Inside a robot's wrist a hollow shaft brings 28 N m at 1,800 rpm from a drive tube to a mitre gear, with z measured back from the wrist centre. The gear has a 34 mm bore, a 4 mm key and its shoulder at z 42; ball bearings 40 x 52 x 7 sit at z 50 to 57 and 115 to 122; the tube's socket takes a 30-tooth, module 0.7 spline at z 149 to 167. A second shaft goes in from the front, 14 mm thick toward the rear, on two 15 x 24 x 5 bearings at z 32 to 42, clamped by an M26 x 1 nut, and a 15 x 21 x 4 bearing at z 96; grease all round, 1,000 a year.

All features share one axis, so the sleeve is turned from 42CrMo4 bar, 147 mm long, with a hobbed spline and ground seats. Between the outer bearings it is 44 mm across, which gives each a shoulder.

The bore steps down from the front: thread, 24 mm seat for the bearing pair, 21 mm seat for the tail bearing, then 14.5 mm to clear the inner shaft. Everything inside can thus go in from one end. Past the spline a plain 19 mm pilot finds the tube before the teeth meet.

Torque is easy on the 19 mm necks: 16 x 28,000 x 19 / (π x (19⁴ - 14.5⁴)) = 31 MPa. The tight place is the front, where the keyway leaves 1.35 mm over the thread's relief. The gear is therefore pressed on with 0.03 mm of interference, so the key is not the only drive. The press also closes the front bore, which is made slightly large to end as a sliding fit.

The part in build123d (millimetres):

```python
"""Bend sleeve."""

import math
from typing import NamedTuple
from build123d import *

LEAD_IN = 0.5  # chamfer on turned edges and bore mouths
TIGHT = 0.01  # of bearings and gears on their seats


def facing(way, at=0):
    """The work plane that looks along an axis, at that coordinate. Its own axes: +X (y, z), -X (-y, z), +Y (z, x), -Y (x, z), +Z (x, y), -Z (x, -y)."""
    first, normal = {"+X": ((0, 1, 0), (1, 0, 0)), "-X": ((0, -1, 0), (-1, 0, 0)), "+Y": ((0, 0, 1), (0, 1, 0)),
                     "-Y": ((1, 0, 0), (0, -1, 0)), "+Z": ((1, 0, 0), (0, 0, 1)), "-Z": ((1, 0, 0), (0, 0, -1))}[way]
    return Plane(tuple(abs(n) * at for n in normal), first, normal)


ALONG_X = facing("+X")


def polar(radius, angle):
    return radius * math.cos(math.radians(angle)), radius * math.sin(math.radians(angle))


def oblong(u0, u1, v0, v1, r=0):
    return [(u0, v0, r), (u1, v0, r), (u1, v1, r), (u0, v1, r)]


class Teeth(NamedTuple):
    """Involute teeth, 20 degrees, of a spur gear or a spline, from z0 to z1."""
    module: float
    count: int
    z0: float = 0
    z1: float = 0
    backlash: float = 0.03  # comes off each tooth

    @property
    def tip(self):
        return self.module * (self.count + 2)

    def between(self, z0, z1):
        return self._replace(z0=z0, z1=z1)


class Keyway(NamedTuple):
    """For a parallel key, on the +x side of a shaft, from z0 to z1."""
    shaft: float
    width: float
    depth: float
    z0: float
    z1: float


class Shaft(NamedTuple):
    """A turned piece along z. Outside and inside are read z, diameter, z, diameter, ..., z."""
    outside: tuple
    inside: tuple = ()
    teeth: tuple = ()
    keyways: tuple = ()
    thread: tuple = ()  # diameter, pitch, from, to
    holes: tuple = ()


BEND_SPLINE = Teeth(0.7, 30)
NECK_END = 122
TWIST_MITRE = (2, 18, 8, 32, 21, 12)
STUB_FRONT, STUB_SHOULDER, STUB_TAIL = TWIST_MITRE[3], 42, 96
SLEEVE_NOSE = 25
SLEEVE_RELIEF = 30
NUT_THREAD = (26, 1)
BEND_SLEEVE = Shaft((SLEEVE_NOSE, 34 + 3 * TIGHT, 42, 40 + TIGHT / 2, 57, 44, 115, 40 + TIGHT / 2, NECK_END, 30, 134, 19, 149, BEND_SPLINE.tip, 167, 19, 172),
                    (SLEEVE_NOSE, NUT_THREAD[0], SLEEVE_RELIEF, 26.3, STUB_FRONT, 24 + 2 * TIGHT, STUB_SHOULDER, 21.2, STUB_TAIL - 2, 21 + TIGHT, STUB_TAIL + 5, 20, STUB_TAIL + 7, 14.5, 172),
                    (BEND_SPLINE.between(149, 167),), (Keyway(34, 4, 2.5, 27, 41),))


def corners(points):
    """For each corner (u, v, radius): where its rounding starts, its middle and its end, and the radius, positive for a left turn."""
    found = []
    for k, point in enumerate(points):
        here, before, after = (Vector(*p[:2]) for p in (point, points[k - 1], points[(k + 1) % len(points)]))
        r = point[2] if len(point) > 2 else 0
        a, b = (before - here).normalized(), (after - here).normalized()
        if not r:
            found.append((here, here, here, 0))
            continue
        half = math.acos(a.dot(b)) / 2
        found.append((here + a * (r / math.tan(half)), here + (a + b).normalized() * (r / math.sin(half) - r), here + b * (r / math.tan(half)), math.copysign(r, b.cross(a).Z)))
    return found


def outline(points):
    """The face inside a polygon with rounded corners."""
    edges, rounds = [], corners(points)
    for (start, middle, end, r), following in zip(rounds, rounds[1:] + rounds[:1]):
        if r:
            edges.append(Edge.make_three_point_arc(start, middle, end))
        if (following[0] - end).length > 1e-6:
            edges.append(Edge.make_line(end, following[0]))
    face = Face(Wire(edges))
    return face if face.normal_at().Z > 0 else outline(points[::-1])


def prism(points, z0, z1, plane=Plane.XY, draft=0):
    """An outline extruded from z0 to z1 of the plane; with draft it narrows toward z1."""
    with BuildPart() as part:
        extrude(plane.offset(z0) * outline(points), amount=z1 - z0)
        if draft:
            walls = [face for face in part.faces() if abs(face.normal_at().dot(plane.z_dir)) < 0.5]
            add(part.solid().draft(walls, plane.offset(z0) if z1 > z0 else -plane.offset(z0), draft), mode=Mode.REPLACE)
    return part.solid()


def turned(profile, plane=Plane.XY, at=(0, 0)):
    """A closed profile of (diameter, z, corner radius) revolved about the plane's normal."""
    with BuildPart() as part:
        revolve(Plane.XZ * outline([(p[0] / 2, *p[1:]) for p in profile]), Axis.Z)
    return plane.location * Pos(*at) * part.solid()


def drum(profile, plane=Plane.XY, at=(0, 0)):
    """A solid of revolution from its outside alone."""
    return turned([*([(0, profile[0][1])] if profile[0][0] else []), *profile, *([(0, profile[-1][1])] if profile[-1][0] else [])], plane, at)


def contour(steps, inside=False, lead_in=LEAD_IN):
    """(diameter, z) along a stepped outside or bore, with a chamfer on each edge that stands out."""
    spans, points, way = list(zip(steps[1::2], steps[0::2], steps[2::2])), [], -1 if inside else 1
    for k, (d, z0, z1) in enumerate(spans):
        for z, other, along in ((z0, k - 1, 1), (z1, k + 1, -1)):
            rise = way * (d - spans[other][0]) / 2 if 0 <= other < len(spans) else 9
            cut = lead_in if rise >= 2 * lead_in and d and z1 - z0 > 2 * lead_in else 0
            points += [(d - way * 2 * cut, z), (d, z + along * cut)][::along] if cut else [(d, z)]
    return [p for k, p in enumerate(points) if p not in points[:k]]


def stepped(outside, inside=(), plane=Plane.XY, lead_in=LEAD_IN):
    return turned(contour(outside, False, lead_in) + contour(inside or (outside[0], 0, outside[-1]), True, lead_in)[::-1], plane)


def drilled(*patterns):
    """What drill, tap, reamer and counterbore take out."""
    tools = []
    for h in patterns:
        profile = [(h.sink_d, 0), (h.sink_d, -h.sink)] if h.sink else []
        if h.thread:
            profile += [(h.thread, -h.sink), (h.thread, -h.thread_depth)]
        if h.depth > h.thread_depth:
            profile += [(h.d, -max(h.sink, h.thread_depth)), (h.d, -h.depth)]
        if not h.through:
            profile += [(h.drill, -h.depth), (h.drill, -h.depth - 1), (0, -h.depth - 1 - 0.3 * h.drill)] if h.reamed else [(0, -h.depth - 0.3 * h.d)]
        tool = drum(profile)
        tools += [place * tool for place in h.places()]
    return tools


def flank(module, count, backlash, radius):
    """Half the angle that an involute tooth fills at this radius."""
    base, involute = module * count / 2 * math.cos(math.radians(20)), lambda a: math.tan(a) - a
    return math.degrees((math.pi / 2 - backlash / module) / count + involute(math.radians(20)) - involute(math.acos(min(base / radius, 1))))


def toothed(teeth):
    """The section of a spur gear or spline, with a tooth on +x."""
    m, pitch = teeth.module, teeth.module * teeth.count / 2
    root = pitch - 1.25 * m
    foot = max(root, pitch * math.cos(math.radians(20)))
    spot = lambda k, side, radius: polar(radius, 360 * k / teeth.count + side * flank(m, teeth.count, teeth.backlash, radius))
    edges = []
    for k in range(teeth.count):
        for side in (-1, 1):
            edges.append(Edge.make_three_point_arc(*(spot(k, side, radius) for radius in (foot, pitch, pitch + m))))
            if foot > root:
                edges.append(Edge.make_line(spot(k, side, root), spot(k, side, foot)))
        edges += [Edge.make_line(spot(k, -1, pitch + m), spot(k, 1, pitch + m)), Edge.make_line(spot(k, 1, root), spot(k + 1, -1, root))]
    return Face(Wire(edges))


def key_shape(way, high):
    return prism(oblong(-way.width / 2, way.width / 2, way.z0, way.z1, way.width / 2), way.shaft / 2 - way.depth, way.shaft / 2 - way.depth + high, ALONG_X)


shaft = BEND_SLEEVE

with BuildPart() as part:
    add(stepped(shaft.outside, shaft.inside))
    for teeth in shaft.teeth:
        with BuildSketch(Plane.XY.offset(teeth.z0)):
            Circle(teeth.tip / 2 + 1)
            add(toothed(teeth), mode=Mode.SUBTRACT)
        extrude(amount=teeth.z1 - teeth.z0, mode=Mode.SUBTRACT)
    for way in shaft.keyways:
        add(key_shape(way, 2 * way.depth), mode=Mode.SUBTRACT)
    if shaft.holes:
        add(drilled(*shaft.holes), mode=Mode.SUBTRACT)

result = part.part
```
